A rover's right motor carries a thin, sharp-edged encoder disc on its tail, and this part keeps fingers away from it. Millimetres: x forward from the wheel axis, y negative to the right, z up from the floor.
- Motor: 15 wide and 20 high, axis y −48.7, z 30, entering from the front. Its board fills x −53.5 to −55.1, y −31 to −57, z 19 to 41; the shaft ends at x −60.4. Leads leave forward.
- Side wall: y −58.1 to −60. Its lower edge is at z 22 from x −47.8 to −71, and at z 33.3 behind that. A tongue 10 wide hangs from it at x −61, down to z 12.
- Deck underside: z 59.1.
- Battery tray and main board: over the motor, from x −47 forward, between z 47 and the deck.
- Hub bay: behind x −79.6.
- Bracket: M2 thread at x −66.2, y −34.6, lower face z 16.5.
- Fitted from below; knocks of 30 N along x.
- 20,000 a year.

The motor, the side wall, the deck and, over the motor, the battery tray and main board already close part of the space, so I need only an open-topped box pushed up from below. It is moulded in PC-ABS V0 with walls of 3.2, but only 1.4 on the outer side below the side wall, and 1.5 degrees of draft, widening upward, so it comes out of the mould in a straight pull.

The rim stops 0.3 under the deck. The front wall is open above z 19.3, where motor and leads pass. Between the top of the motor's board and the main board's rear edge, 6 higher and 6.5 further forward, a gap of 9 is left on the slant, which a child's fingertip may enter. It can't reach the disc, whose top, at x −57.8 and z 38.8, lies behind the motor's board: a straight line from there over that board has risen to z 47.7 at x −47, and so runs into the main board. On the outside the box fills the gap under the side wall and is cut back by 0.3 where the two meet.

A slot in the floor takes the wall's tongue with 0.2 of play at each end, so a knock along x goes into the wall and not only into the screw. One M2 screw from below then holds the cover. Its head is sunk 3 deep, and the post above it meets the bracket at z 16.5.

The part in CadQuery (millimetres):

```python
"""Right encoder cover."""

import math
import cadquery as cq

DRAFT = 1  # degrees, on mouldings where no other is given
SHEET = 1.9
BEND_R = SHEET
FOLD = BEND_R + SHEET
DECK = 61
UNDER = DECK - SHEET
HALF_WIDTH = 60
WALL_IN = HALF_WIDTH - SHEET
BEND_Y = HALF_WIDTH - FOLD
NOTCH_X = -71
NOTCH_HIGH = 33.3
NOTCH_LOW = 22
TONGUE_X = -61
TONGUE_HALF = 5
CLEAR_2 = 2.3
COVER_X0, COVER_X1, COVER_Y0, COVER_Y1, COVER_Z, COVER_DRAFT = -77.8, -48.7, 24.3, 61.5, 11.5, 1.5
COVER_WALL = 3.2
COVER_GAP, COVER_SILL, COVER_OPENING, COVER_CORNER = 0.3, 19.3, 31.6, (-74, 34, 20)
COVER_TOP = UNDER - COVER_GAP
COVER_SCREW, COVER_SCREW_Z, POST_Z = (-66.2, 34.6), 14.5, 16.5


def outline(width, depth, radius=0):
    """A centred rectangle, with its corners rounded if a radius is given."""
    sketch = cq.Sketch().rect(width, depth)
    return sketch.vertices().fillet(radius).reset() if radius else sketch


def drafted(x0, x1, y0, y1, z0, z1, radius=0, draft=DRAFT):
    """The rectangle at z0, narrowing toward z1."""
    inset = abs(z1 - z0) * math.tan(math.radians(draft))
    start = outline(x1 - x0, y1 - y0, radius)
    end = outline(x1 - x0 - 2 * inset, y1 - y0 - 2 * inset, radius - inset if radius else 0)
    return (
        cq.Workplane("XY", origin=((x0 + x1) / 2, (y0 + y1) / 2, z0))
        .placeSketch(start, end.moved(cq.Location(cq.Vector(0, 0, z1 - z0))))
        .loft()
    )


def pin(at, d, z0, z1, draft=DRAFT):
    """A boss or core pin of diameter d at z0, narrowing toward z1."""
    return cq.Workplane("XY", origin=(*at, z0)).circle(d / 2).extrude(z1 - z0, taper=draft)


def cover_rooms():
    """The left cover's inside, and what is cut away for the side wall and the motor."""
    floor = COVER_Z + COVER_WALL
    x, y, z = COVER_CORNER
    inside = (
        drafted(COVER_X0 + COVER_WALL, COVER_X1 - COVER_WALL, COVER_Y0 + COVER_WALL, HALF_WIDTH + 0.15,
                floor, UNDER, 1, -COVER_DRAFT)
        .faces("<Z").edges().fillet(0.8)
        .cut(drafted(COVER_X0 - 5, x + COVER_WALL, COVER_Y0 - 5, y + COVER_WALL, floor - 1, z + COVER_WALL))
        .cut(pin(COVER_SCREW, 7.2, floor - 1, POST_Z))
    )
    return [
        inside,
        drafted(COVER_X0 - 6, COVER_X1 + 6, BEND_Y - 0.1, COVER_Y1 + 6, UNDER, NOTCH_HIGH - COVER_GAP, draft=3.5),
        drafted(NOTCH_X - COVER_GAP, COVER_X1 + 5, WALL_IN - COVER_GAP, COVER_Y1 + 4,
                NOTCH_LOW - COVER_GAP, UNDER, draft=-DRAFT),
        drafted(COVER_X1 - 6, COVER_X1 + 4, COVER_OPENING, WALL_IN - 0.1, COVER_SILL, UNDER, draft=-DRAFT),
    ]


def make_left_encoder_cover():
    x, y, z = COVER_CORNER
    cover = (
        drafted(COVER_X0, COVER_X1, COVER_Y0, COVER_Y1, COVER_Z, COVER_TOP, 2.4, -COVER_DRAFT)
        .faces("<Z").edges().fillet(2.1)
        .cut(drafted(COVER_X0 - 5, x, COVER_Y0 - 5, y, COVER_Z, z, 1))
    )
    for room in cover_rooms():
        cover = cover.cut(room)
    # Slot for the wall's tongue, and the sunk screw
    slot = (
        cq.Workplane("XY", origin=(TONGUE_X - TONGUE_HALF - 0.2, WALL_IN - 0.15, COVER_Z))
        .box(2 * TONGUE_HALF + 0.4, HALF_WIDTH + 0.12 - (WALL_IN - 0.15), COVER_WALL + 1, centered=False)
    )
    return (
        cover.cut(slot)
        .cut(pin(COVER_SCREW, 4.4, COVER_Z, COVER_SCREW_Z))
        .cut(pin(COVER_SCREW, CLEAR_2, COVER_SCREW_Z, POST_Z, 0))
    )


result = make_left_encoder_cover().mirror("XZ")
```
